The rear of our floor robot's 5 mm deck needs a tie across it, just ahead of the casters. It fits between two fore-and-aft bars, each 20 mm square, whose inner faces are 368 mm apart and whose tops touch the deck's underside.

Three M6 screws come down through the deck on the tie's centreline, at the middle and 100 mm to each side. One M6 screw comes through each bar, 10 mm below the deck. The casters stand 245 mm from the middle on each side, and either can be kicked upward with 250 N at a duct's edge. Indoor use, dusty; 20 a year.

With the robot's weight in the middle and a caster kicking up at 245 mm, the tie sees at most 250 × 245 = 61 N m. I choose the same 20 mm square section as the bars it meets, in 6061-T6. Less the 6 mm hole for a deck screw, its modulus is 933 mm³, which gives 66 MPa even if the deck carries nothing.

Square bar needs only two saw cuts, at 368 mm, and a drilling jig. The sawn ends butt against the side bars and set their distance. Each end has one M6 thread on the bar's axis, and the top has three, so the deck and the tie bend together. The upright threads go right through, and the end ones are drilled 18 mm deep and tapped for 14.

The model, in OpenSCAD:

```openscad
// Caster bridge.

$fn = 96;
eps = 0.01;

SIDES = [1, -1];  // left, right
M6 = 6;
M6_PITCH = 1;

WELL_HALF = 184;
MEMBER_W = 20;
MEMBER_H = 20;
BRIDGE_SCREW_X = [-100, 0, 100];
M6_BLIND_DEPTH = 18;
M6_BLIND_THREAD = 14;  // length tapped

// Blind M6 hole: mouth at the origin, drilled along -z.
module m6_blind() {
    translate([0, 0, -M6_BLIND_DEPTH])
        cylinder(d = M6 - M6_PITCH, h = M6_BLIND_DEPTH);
    translate([0, 0, -M6_BLIND_THREAD])
        cylinder(d = M6, h = M6_BLIND_THREAD + eps);
}

// M6 hole tapped through the member, from its top.
module m6_through() {
    translate([0, 0, -MEMBER_H - eps])
        cylinder(d = M6, h = MEMBER_H + 2 * eps);
}

difference() {
    translate([-WELL_HALF, -MEMBER_W / 2, -MEMBER_H])
        cube([2 * WELL_HALF, MEMBER_W, MEMBER_H]);

    for (x = BRIDGE_SCREW_X)
        translate([x, 0, 0])
            m6_through();

    for (side = SIDES)
        translate([side * WELL_HALF, 0, -MEMBER_H / 2])
            rotate([0, side * 90, 0])
                m6_blind();
}
```
